An energy chain hangs between a forklift's mast and its carriage, and each end needs a steel-to-chain bracket. One shape should serve both places, to save a part number.

Use the chain strand's centreline as z, with z 0 at the bracket's lower edge.

1. The chain's end tongue is 26 mm wide and bears on the plane x 11.5. It is held by two M4 screws, at y 0, z 12 and 28. From z 42 to its end at z 60 the tongue is a comb, with slots at y ±6: the cable is tied to it, and the ties pass behind it.
2. On the mast, the bracket is welded to a face across x, at x 58. That face is 65 mm high, from z 0.
3. On the carriage, it is welded to a face along x, at y 51.
4. The chain and its cable weigh only a kilogram or two, but shake with every lift.

Indoor use; 300 a year.

Two weld faces at right angles suggest an angle bracket. I bend one from 5 mm S235 sheet, 40 mm high. The 65 mm mast face has room for 60 mm, the tongue's full length, but a bracket that high would cover the back of the tongue's comb, and no cable tie could pass there. At 40 mm it ends 2 mm below the comb's slots and 12 mm above the upper screw.

One leg stands on x 11.5 and carries the chain's tongue. It runs from y −13, the tongue's edge, to y 51. The other leg runs back along y 51 to x 58. On the mast, the end of this leg butts against the face at x 58. On the carriage, its flat outer side lies on the face at y 51. One shape serves both places.

The load is slight, so the thread sets the thickness: 5 mm gives M4 about seven turns, and loose nuts behind the bracket are avoided.

The bend has a 5 mm inside radius. Laser cutting and one bend need no special tool. The bracket is powder coated with the frame it is welded to.

CAD program (build123d, mm):

```python
"""Cable lug. About the energy chain's strand. Its short leg butts on the mast's face or, turned half round, lies on the carriage's face."""

from build123d import *

SUB = Mode.SUBTRACT


def across(x=0):
    """Sketch plane (y, z) that faces +x."""
    return Plane.YZ.offset(x)


def grid(us, vs):
    return [(u, v) for u in us for v in vs]


def outline(points, plane=Plane.XY):
    """A sketch through corners (u, v) or (u, v, radius)."""
    turn = sum(a[0] * b[1] - a[1] * b[0] for a, b in zip(points, [*points[1:], points[0]]))
    with BuildSketch(plane) as sketch:
        Polygon(*[p[:2] for p in points[:: 1 if turn > 0 else -1]], align=None)
        for p in points:
            if len(p) == 3 and p[2]:
                fillet(sketch.vertices().sort_by_distance((p[0], p[1], 0))[0], p[2])
    return sketch.sketch


def beside(path, by):
    """The open path moved to its left."""
    ways = [(Vector(*b[:2]) - Vector(*a[:2])).normalized() for a, b in zip(path, path[1:])]
    lefts = [Vector(-w.Y, w.X) for w in ways]
    mitres = [(a + b) / (1 + a.dot(b)) for a, b in zip([lefts[0], *lefts], [*lefts, lefts[-1]])]
    return [(p[0] + by * m.X, p[1] + by * m.Y) for p, m in zip(path, mitres)]


def folded(path, t, radius, plane=Plane.XY):
    """The section of a sheet that lies to the left of the path, bent to an inside radius at each corner."""
    lefts = [(b[0] - a[0]) * (c[1] - b[1]) > (b[1] - a[1]) * (c[0] - b[0]) for a, b, c in zip(path, path[1:], path[2:])]
    near = [0, *[radius + t * left for left in lefts], 0]
    far = [0, *[radius + t * (not left) for left in lefts], 0]
    return outline([(*p, r) for p, r in zip(path, near)] + [(*p, r) for p, r in zip(beside(path, t), far)][::-1], plane)


def bosses(plane, spots, d, height, mode=Mode.ADD):
    """Round bosses that rise from the plane, or sink from it if the height is negative."""
    with Locations(*[plane * Pos(u, v, height / 2) for u, v in spots]):
        Cylinder(d / 2, abs(height), mode=mode)


def holes(plane, spots, d, depth):
    """Plain holes, along the plane's normal if depth is positive."""
    bosses(plane, spots, d, depth, SUB)


MID_X = (258, 458)
TRAIL = (26, 23)
TRAIL_AT = (400, -190)
TRAIL_SCREWS = grid([0], (12, 28))
CABLE_LUG_T = 5
CABLE_LUG_H = 40  # ends below the tongue's comb, so that the cable ties pass behind it
PLATE_Y = 241

(w, h), reach, flank = TRAIL, MID_X[1] - TRAIL_AT[0], PLATE_Y + TRAIL_AT[1]
with BuildPart() as lug:
    extrude(folded([(reach, flank), (h / 2, flank), (h / 2, -w / 2)], CABLE_LUG_T, CABLE_LUG_T), CABLE_LUG_H)
    holes(across(h / 2), TRAIL_SCREWS, 4, CABLE_LUG_T)

result = lug.part
```
